The beam of a robot's foam cutter carries a leg at each end, with a hot wire between their tips. Two of these parts form its flanks. Datum: mid-length, at the beam's back face; x along, y toward the wire, in mm.
- Back plate: x ±270, y 0 to 12; M5 at x ±110 and ±210, y 6.
- Cross webs: M5 at x 0 and ±245, y 34 and 80.
- Plates under the legs: x ±568 to ±688, y 98 to 110; M5 at x ±580, ±638 and ±672, y 104.
- An air regulator on one flank: M5 threads at x ±84, and ways for 7.4 mm stubs at x −68, −52 and 52, all at y 19.
- Per flank and end, the wire bends the beam with 22 N m and the swinging leg with 19 N m more. The wire alone may turn an end by 0.1° at most.
- Foam passes beyond y 200.
- 3,000 a year.

Stiffness in its own plane is what this flank is for, so a thin plate on edge suits it. It is laser-cut from 6 mm 6061-T6 and drilled, with no tooling to pay for.

The weakest section is at the two lightening slots, where the plate is 86 mm high and the slot 32 mm. There I = 6 × (86³ − 32³)/12 = 300,000 mm⁴. Together 41 N m give 41,000 × 43/300,000 = 6 MPa. The wire's steady 22 N m turn an end by 22,000 × 620/(69,000 × 300,000) = 0.0007 rad, or 0.04°.

The height follows the neighbours: 102 mm in the middle, and 113 mm at the ends to leave 9 mm beyond the leg plates' screws. The outer corners toward the back carry nothing and are cut away on a slope.

Both flanks have the regulator's holes, so a single piece serves either side.

The model, in build123d:

```python
"""Beam side."""

import math
from functools import cache
from typing import NamedTuple
from build123d import *

class Bore(NamedTuple):
    """A drilled hole. place: its mouth, z out of the metal. thread: the tapped depth."""
    place: Location
    d: float
    depth: float
    thread: float = 0
    pitch: float = 0
    flat: bool = False
    reamed: bool = False


class Pad(NamedTuple):
    """A rectangular milled face. place: the middle of its floor. rim: only so wide a border is metal."""
    place: Location
    length: float
    width: float
    height: float
    rim: float = 0
    corner: float = 10.5


class Slot(NamedTuple):
    """A milled slot whose flanks guide a dowel. place: its mouth, z out of the metal, x along it."""
    place: Location
    length: float
    width: float
    depth: float


class Screws(NamedTuple):
    """A set of ISO 4762 screws of class 12.9, with thread locker. seats: under each head, in its link's frame. grip: from there to the thread."""
    body: str
    link: Location
    d: float
    length: float
    grip: float
    seats: list

    def through(self, sink=0):
        sinks = [Bore(s * Pos(0, 0, sink), HEAD[self.d] + 2, sink, flat=True) for s in self.seats if sink]
        return sinks + [Bore(s, CLEARANCE[self.d], self.grip + 1) for s in self.seats]

    def tapped(self, thread=0):
        return [tapped(s * Pos(0, 0, -self.grip), self.d, thread or self.length - self.grip + 2 * PITCH[self.d]) for s in self.seats]


PITCH = {3: 0.5, 4: 0.7, 5: 0.8, 6: 1, 8: 1.25, 10: 1.5, 12: 1.75, 16: 2}  # ISO 261, coarse
HEAD = {3: 5.5, 4: 7, 5: 8.5, 6: 10, 8: 13, 10: 16, 12: 18, 16: 24}  # ISO 4762
CLEARANCE = {3: 3.4, 4: 4.5, 5: 5.5, 6: 6.6, 8: 9, 10: 11, 12: 13.5, 16: 17.5}  # ISO 273, medium
FRONT = Plane.YZ.location
NEAR, FAR = Rot(90, 0, 0), Rot(-90, 0, 0)


def grid_of(place, xs, ys):
    return [place * Pos(x, y) for x in xs for y in ys]


def tapped(place, d, thread, pitch=0, depth=0):
    pitch = pitch or PITCH[d]
    return Bore(place, d, depth or thread + 3 * pitch, thread, pitch)


def within(place, holes):
    """Holes of a link's frame, as the piece that lies at place has them."""
    return [h._replace(place=place.inverse() * h.place) for h in holes]


def corners(x0, x1, y0, y1, r):
    return [(x0 + r, y0 + r, r), (x1 - r, y0 + r, r), (x1 - r, y1 - r, r), (x0 + r, y1 - r, r)]


SHOULDER_X, SHOULDER_Z = 175, 495
ARM_LENGTH, ELBOW_RISE, FOREARM_LENGTH, FLANGE_X = 900, 175, 960, 135
POSE = (128, 6, 12, -57.5, 66.5, 140)
SHOULDER = Pos(SHOULDER_X, 0, SHOULDER_Z)
ARM = SHOULDER * Rot(0, POSE[1], 0)
ARM_HEAD = Pos(0, 0, ARM_LENGTH)
ELBOW = ARM * ARM_HEAD * Rot(0, POSE[2], 0) * Pos(0, 0, ELBOW_RISE)
FOREARM = ELBOW * Rot(POSE[3], 0, 0)
WRIST = FOREARM * Pos(FOREARM_LENGTH, 0, 0)
TILT = WRIST * Rot(0, POSE[4], 0)
SPINDLE = TILT * FRONT * Rot(0, 0, POSE[5] - 90)
TOOL = SPINDLE * Pos(0, 0, FLANGE_X)
LEAD_IN = 0.8
BEAM_Z = 230
CORNER_Z = 328
PLATE, SIDE_PLATE, BEAM_HALF, LEG_X = 12, 6, 46, 620
BEAM_SIDE = [(LEG_X - 25, 0, 24), (LEG_X + 72, 95, 6), (LEG_X + 72, 113, 4), (LEG_X - 54, 113, 4), (LEG_X - 68, 86, 10), (330, 86, 60), (250, 102, 60)]  # one half
BEAM_SLOT = (300, 480, 28, 60)
WEB_XS = (-245, 0, 245)
SIDES_AT = [Rot(0, 0, a) * Pos(0, -BEAM_HALF, BEAM_Z) * NEAR for a in (0, 180)]
VALVE_AT = Pos(0, BEAM_HALF + SIDE_PLATE, BEAM_Z) * FAR
VALVE_PORTS = grid_of(VALVE_AT, (52, 68, -52), [-19])  # air in, air out, the pressure switch's lead


def both_ends(seats):
    return [Rot(0, 0, a) * s for a in (0, 180) for s in seats]


SIDE_FACE = SIDES_AT[0] * Pos(0, 0, SIDE_PLATE)
TOP_SCREWS = Screws("tool", TOOL, 5, 16, SIDE_PLATE, both_ends(grid_of(SIDE_FACE, (-210, -110, 110, 210), [PLATE / 2])))
WEB_SCREWS = Screws("tool", TOOL, 5, 16, SIDE_PLATE, both_ends(grid_of(SIDE_FACE, WEB_XS, (34, 80))))
CORNER_SCREWS = Screws("tool", TOOL, 5, 16, SIDE_PLATE, both_ends(grid_of(SIDE_FACE, [s * (LEG_X + x) for s in (-1, 1) for x in (-40, 18, 52)], [CORNER_Z - BEAM_Z + PLATE / 2])))
VALVE_SCREWS = Screws("tool", TOOL, 5, 16, 10, grid_of(VALVE_AT * Pos(0, -19, 10), (-84, 84), [0]))


def belt(circles, inset=0):
    """The outline that a belt takes round circles (x, y, radius), anticlockwise; a negative radius presses it in."""
    rings, runs = [(Vector(x, y), r - inset) for x, y, r in circles], []
    for (a, ra), (b, rb) in zip(rings, rings[1:] + rings[:1]):
        out = (b - a).normalized().rotate(Axis.Z, -math.degrees(math.acos((ra - rb) / (b - a).length)))
        runs.append((a + out * ra, b + out * rb))
    with BuildSketch() as shape:
        with BuildLine():
            for (start, end), (following, _) in zip(runs, runs[1:] + runs[:1]):
                Line(start, end)
                if (following - end).length > 1e-6:
                    TangentArc(end, following, tangent=end - start)
        make_face()
    return shape.sketch


def outline(points):
    """A polygon; a third number rounds that corner."""
    with BuildSketch() as shape:
        with BuildLine():
            Polyline(*[p[:2] for p in points], close=True)
        make_face()
        for x, y, r in (p for p in points if len(p) > 2):
            fillet(shape.vertices().sort_by_distance((x, y, 0))[0], r)
    return shape.sketch


def spun(points):
    """The solid that an outline (radius, z, round) sweeps about z."""
    with BuildPart() as solid:
        revolve(Plane.XZ * outline(points), Axis.Z)
    return solid.part


def chamfered(profile):
    """A lathe profile (diameter, z, chamfer) as plain (radius, z) points."""
    points, out = [Vector(p[0] / 2, p[1]) for p in profile], []
    for k, (p, row) in enumerate(zip(points, profile)):
        out += [p + (points[(k + way) % len(points)] - p).normalized() * row[2] for way in (-1, 1)] if len(row) > 2 else [p]
    return [(p.X, p.Y) for p in out]


def turned(profile):
    return spun(chamfered(profile))


def prism(shape, z0, z1):
    with BuildPart() as solid:
        extrude(Pos(0, 0, z0) * shape, z1 - z0, dir=(0, 0, 1))
    return solid.part


def tap_drill(hole):
    return round(hole.d - hole.pitch + 0.01, 1)


@cache
def drill_shape(d, depth, thread, core, flat):
    steps = [(d, -thread), (core, -thread)] if thread else []
    return turned([(0, 0), (d, 0), *steps, (core, -depth), (0, -depth - (0 if flat else 0.3 * core))])


def drill(holes):
    add([h.place * drill_shape(h.d, h.depth, h.thread, tap_drill(h) if h.thread else h.d, h.flat) for h in holes], mode=Mode.SUBTRACT)


def mill(cuts):
    for cut in cuts:
        if isinstance(cut, Pad):
            shape = prism(belt(corners(-cut.length / 2, cut.length / 2, -cut.width / 2, cut.width / 2, cut.corner)), 0, cut.height)
        elif isinstance(cut, Slot):
            shape = prism(belt([(s * (cut.length - cut.width) / 2, 0, cut.width / 2) for s in (-1, 1)]), -cut.depth, 0)
        else:
            mouth = [(cut.d, cut.height - LEAD_IN), (cut.d + 2 * LEAD_IN, cut.height)] if cut.fit else [(cut.d, cut.height)]
            shape = turned([(cut.inner, 0), (cut.d, 0), *mouth, (cut.inner, cut.height)])
        add(cut.place * shape, mode=Mode.SUBTRACT)


def pierce(place, *sets):
    """Clearance holes in a blank that lies at place, for those screws of the sets that stand over it."""
    for screws in sets:
        with Locations(*[tuple((place.inverse() * s).position)[:2] for s in screws.seats]):
            Circle(CLEARANCE[screws.d] / 2, mode=Mode.SUBTRACT)


def first_half(holes):
    return holes[:len(holes) // 2]


BEAM_SIDE_HOLES = within(SIDES_AT[1], VALVE_SCREWS.tapped() + [Bore(p, 8, SIDE_PLATE + 1) for p in VALVE_PORTS])


def beam_side_blank():
    with BuildSketch() as blank:
        add(outline([*BEAM_SIDE, *[(-x, y, r) for x, y, r in BEAM_SIDE[::-1]]]))
        slot = belt(corners(*BEAM_SLOT, 10))
        add([slot, slot.moved(Pos(-BEAM_SLOT[0] - BEAM_SLOT[1], 0))], mode=Mode.SUBTRACT)
        pierce(SIDES_AT[0], *[s._replace(seats=first_half(s.seats)) for s in (TOP_SCREWS, WEB_SCREWS, CORNER_SCREWS)])
    return blank.sketch


blank = beam_side_blank()
thickness = SIDE_PLATE
holes = BEAM_SIDE_HOLES
slots = ()

with BuildPart() as piece:
    extrude(blank, thickness, dir=(0, 0, 1))
    mill(slots)
    if holes:
        drill(holes)

result = piece.part
```
